The camera head of a rover pans and tilts through two alike gear stages. One kind of large gear serves both shafts.

Datum: shaft axis; z = 0 is the face toward the encoder.
- Pinion: module 1, 20 teeth, 20 degrees, 8 mm wide, 40 mm from the shaft. Ratio 3:1.
- Shaft: 25 mm, with a 4 x 4 x 10 mm key that stands 1.5 mm proud.
- The gear is clamped endwise between a ball bearing's inner ring (28.8 mm outside) at z -13 and a nut or collar at z +2.
- Encoder ring: 54 mm outside, 38 bore, 2 thick, glued on at z = 0. It must run true.
- On the tilt shaft a hardened 5 mm stop pin goes through the gear at radius 24, 90 degrees clockwise from the key as seen from the encoder.
- Torque: 2.7 N m, 5 at peak. Light weight matters; some dust.
- 10 a year.

A 3:1 ratio on a 20-tooth pinion means 60 teeth, and 40 mm centres confirm it. At peak the tooth force is 5 N m / 30 mm = 167 N. Over 8 mm of width that is about 50 MPa at the tooth's root. Aluminium 7075-T6 carries this at a third of steel's weight, and hard anodising protects the flanks from dust. The blank is turned and then hobbed.

Behind the teeth a 28 mm boss, 5 mm long, reaches z -13. It bears on the bearing's inner ring only. In front, a 37.97 mm pilot, 2 mm high, centres the encoder ring and takes the nut or collar, so the clamping force never passes through the ring.

The bore is 25.03 mm and slides onto the shaft. The keyway runs right through, 14.3 mm from the axis. The boss's radius is only 14 mm, so the keyway slits it from end to end; that does no harm, as the boss only carries the endwise clamping force. A 4.98 mm hole takes the stop pin by a press fit, and 2.25 mm of metal is left to the tooth roots. On the pan shaft the hole stays empty.

CAD program (CadQuery, mm):

```python
"""Gear. z = 0 is the face with the pilot that centres the encoder's ring; the boss behind bears on the bearing's inner ring."""

import math
import cadquery as cq

EDGE, LEAD_IN = 0.5, 0.3  # chamfers: of the bore's front end; of its rear end and the pilot
SLIP, PRESS = 0.03, 0.02  # added to the bore, which slides onto the shaft, and taken off the encoder ring's pilot; taken off the hole of the pressed stop pin
HEAD_SHAFT = 25
HEAD_COLLAR = 28
HEAD_KEY = 4
GEAR_KEYWAY = 14.3
MODULE = 1
GEAR_TEETH = 60
BACKLASH = 0.08
GEAR_W = 8
GEAR_BOSS = 5
RING_BORE = 38
RING_T = 2
LIMIT_PIN = 5
TILT_LIMIT_R = 24


def gear_outline(teeth):
    """Involute teeth of 20 degrees, one of them on +x."""
    pitch_r = MODULE * teeth / 2
    base, tip, root = pitch_r * math.cos(math.radians(20)), pitch_r + MODULE, pitch_r - 1.25 * MODULE
    involute = lambda r: math.tan(a := math.acos(base / r)) - a
    half = lambda r: (math.pi * MODULE / 2 - BACKLASH) / (2 * pitch_r) + involute(pitch_r) - involute(r)
    at = lambda r, a: (r * math.cos(a), r * math.sin(a))
    step, middle = 2 * math.pi / teeth, (root + tip) / 2
    outline = cq.Workplane("XY").moveTo(*at(root, -half(root)))
    for k in range(teeth):
        a = k * step
        if k:
            outline = outline.lineTo(*at(root, a - half(root)))
        outline = (
            outline.threePointArc(at(middle, a - half(middle)), at(tip, a - half(tip)))
            .lineTo(*at(tip, a + half(tip)))
            .threePointArc(at(middle, a + half(middle)), at(root, a + half(root)))
        )
    return outline.close()


TILT_LIMIT_AT = (0, -TILT_LIMIT_R)

bore, back, pilot = (HEAD_SHAFT + SLIP) / 2, -GEAR_W - GEAR_BOSS, (RING_BORE - SLIP) / 2

boss = cq.Workplane("XY").circle(HEAD_COLLAR / 2).extrude(back)
ring_pilot = cq.Workplane("XY").circle(pilot).extrude(RING_T).faces(">Z").edges().chamfer(LEAD_IN)
shaft = cq.Workplane("XY", origin=(0, 0, back)).circle(bore).extrude(RING_T - back)
keyway = cq.Workplane("XY").box(GEAR_KEYWAY, HEAD_KEY, -2 * back, centered=(False, True, True))

gear = gear_outline(GEAR_TEETH).extrude(-GEAR_W).union(boss).union(ring_pilot).cut(shaft)
gear = gear.faces(">Z").edges(cq.selectors.RadiusNthSelector(0)).chamfer(EDGE)
gear = gear.faces("<Z").edges(cq.selectors.RadiusNthSelector(0)).chamfer(LEAD_IN)
gear = gear.cut(keyway)
gear = (
    gear.faces(">Z").workplane(origin=(0, 0, 0))
    .pushPoints([TILT_LIMIT_AT])
    .hole(LIMIT_PIN - PRESS)  # for the tilt stop pin, which is pressed in flush with this face
)

result = gear
```
